This panel is the floor of a small case hung under a desk, and a drawer slides on it; 2,000 are needed a year. Measured from the middle of its front edge, two 3 mm side walls (175 mm deep, centred 113.5 mm either side) reach through it with hooks 19, 37 and 37 mm long, which enter 16.5, 48 and 124 mm back and leave 3.25 mm for its thickness before it slides 3 mm rearwards; a 3 mm back wall, its front face 169 mm back once the panel has slid, has four 20 mm tabs at 49.5 mm pitch that enter at the same time. The drawer, with 1 mm of side play, has a central stop 3 mm thick and 24 mm long that reaches 2.5 mm below the running surface, starts 132 mm back and must be halted after 120 mm; its open front presses 100 N on each front corner, and a 12 mm bit holder must reach screws 71 mm either side, 38 and 131 mm back.

The hooks leave 3.25 mm, so I use 3 mm board: high-density MDF, since 100 N bears on each front corner. It is laser-cut, which gives square slot corners, then painted after gluing.

Each hook gets a slot 0.25 mm larger than itself. The panel is 238 mm wide, 4 mm beyond each wall, so that 3.9 mm of board closes the slots outside. Nearly 7 mm remains ahead of the front slots, where the hooks bear.

The back wall's tabs get notches open to the rear edge, 6 mm deep, so the panel can slide onto them. The drawer's stop runs in a slot 6 mm wide, which leaves 1.5 mm a side against 1 mm of play. It starts 12 mm from the front edge, and that sill halts the drawer at 120 mm. Four 14 mm holes pass the bit holder. The front corners are rounded to 4 mm.

CAD program (CadQuery, mm):

```python
"""Case base."""

import cadquery as cq

T = 3
PLAY = 0.25              # a slot is this much longer and wider than its tab
LIP = 3                  # a wall runs on this far past the panel that it holds
CORNER_R = 1             # rear corners
TAB = 20
CROSS_TABS, CROSS_PITCH = 4, 49.5    # rows of tabs across the width
WIDTH = 230
DEPTH = 175
LEDGE, LEDGE_R = 4, 4                # the base stands out beyond the sides
FOOT_SLOT, FOOT_PITCH = 37, 76       # two long slots in the base under each side
TOE_SLOT, TOE_Y = 19, 16.5           # a third, near the front edge on which the open drawer bears
MOUNT_X = 142
MOUNT_Y = 93
DRIVER_D = 14                        # holes in the base that pass a bit holder
SILL, WAY_W = 12, 6                  # the drawer's stop runs in a slot in the base, which ends this far from the front
INNER_W = WIDTH - 2 * T
INNER_D = DEPTH - LIP - T
ROW_Y = (INNER_D + T) / 2            # midway between the two long slots on each side
HOOK_SLOTS = [(TOE_Y, TOE_SLOT), (ROW_Y - FOOT_PITCH / 2, FOOT_SLOT), (ROW_Y + FOOT_PITCH / 2, FOOT_SLOT)]  # middle, length
STOP_L = 24
STROKE = 120
FROM_EDGE = (True, False)

base = (
    cq.Workplane("XY")
    .rect(WIDTH + 2 * LEDGE, DEPTH, centered=FROM_EDGE)
    .extrude(T)
    .edges("|Z").edges("<Y").fillet(LEDGE_R)
    .edges("|Z").edges(">Y").fillet(CORNER_R)
)

for y, length in HOOK_SLOTS:
    base = base.cut(
        cq.Workplane("XY", origin=(0, y, 0))
        .rarray(INNER_W + T, 1, 2, 1)
        .rect(T + PLAY, length + PLAY)
        .extrude(T)
    )

# notches that slide onto the back's tabs
base = base.cut(
    cq.Workplane("XY", origin=(0, INNER_D, 0))
    .rarray(CROSS_PITCH, 1, CROSS_TABS, 1)
    .rect(TAB + PLAY, T + LIP, centered=FROM_EDGE)
    .extrude(T)
)

base = base.cut(
    cq.Workplane("XY", origin=(0, SILL, 0))
    .rect(WAY_W, STROKE + STOP_L, centered=FROM_EDGE)
    .extrude(T)
)

base = base.cut(
    cq.Workplane("XY", origin=(0, INNER_D / 2, 0))
    .rarray(MOUNT_X, MOUNT_Y, 2, 2)
    .circle(DRIVER_D / 2)
    .extrude(T)
)

result = base
```
